Under a drone's arm, this part holds down one end of an electronics box that sits on top. Datum: the arm's axis.

- The arm is a 35 mm round aluminium tube, which must not be dented.
- The box's end cap is 7 mm thick along the arm. Its lower faces lie 0.5 mm above the axis, with M3 threads 7.5 mm deep at 22.5 mm to each side, entered from below by M3 x 12 cap screws.
- A hose passes underneath, its top 21.5 mm below the axis.
- Load: the box weighs about 0.2 kg and has two such holders. It sees landings at 3 g and constant vibration, and must not creep along the arm when the arm hangs down.
- Rain and pesticide mist.
- 2,400 a year.

At 3 g the box pulls with only 0.2 x 9.81 x 3 = 6 N. What counts is grip on the tube and room for the screws.

I mill a half ring from 6061-T6, 7 mm thick to match the end cap. Its 35 mm bore bears on the lower half of the tube, so the clamping doesn't dent it. The ring is 2.5 mm thick, and its lowest point, 20 mm below the axis, clears the hose by 1.5 mm.

The top faces stop 0.5 mm below the axis. That leaves 1 mm to the cap, so the screws pull on the tube before the ears can meet. The ears are 6 mm deep to stay flat under the screw heads, and leave 5 mm of each screw in the cap's thread. They reach 26 mm out, just past the heads, and join the ring with a 1 mm fillet. It ends 19.6 mm out and the 5.5 mm heads start at 19.75 mm, so they lie flat. A 1.6 mm fillet would end 20.0 mm out, and the heads' inner edges would ride up on it by about 0.02 mm.

It is anodised all over against the spray.

The part in CadQuery (millimetres):

```python
"""Controller strap. It lies flat: the arm's axis is the z axis, and y points up."""

import cadquery as cq

CLEAR = {3: 3.4, 4: 4.5, 5: 5.5}  # clearance holes, ISO 273 medium
TUBE_D = 35
SPLIT = 0.5
CAP_T = 7
CAP_EAR = 26
CAP_SCREW_Y = 22.5
STRAP_R, STRAP_EAR = 20, 6

ears = cq.Workplane("XY").rect(2 * CAP_EAR, 2 * (SPLIT + STRAP_EAR)).extrude(CAP_T)
tube = cq.Workplane("XY").circle(TUBE_D / 2).extrude(CAP_T)
lower_half = (
    cq.Workplane("XZ")
    .workplane(offset=SPLIT)
    .rect(3 * CAP_EAR, 3 * CAP_T)
    .extrude(2 * STRAP_R)
)
screws = (
    cq.Workplane("XZ", origin=(0, 0, CAP_T / 2))
    .pushPoints([(CAP_SCREW_Y, 0), (-CAP_SCREW_Y, 0)])
    .circle(CLEAR[3] / 2)
    .extrude(10, both=True)
)

strap = (
    cq.Workplane("XY")
    .circle(STRAP_R)
    .extrude(CAP_T)
    .union(ears)
    .edges("|Z")
    .edges(cq.selectors.BoxSelector((-STRAP_R, -STRAP_R, 0), (STRAP_R, STRAP_R, CAP_T)))
    .fillet(1)  # ends short of the screw heads
    .cut(tube)
    .intersect(lower_half)
    .cut(screws)
)

result = strap
```
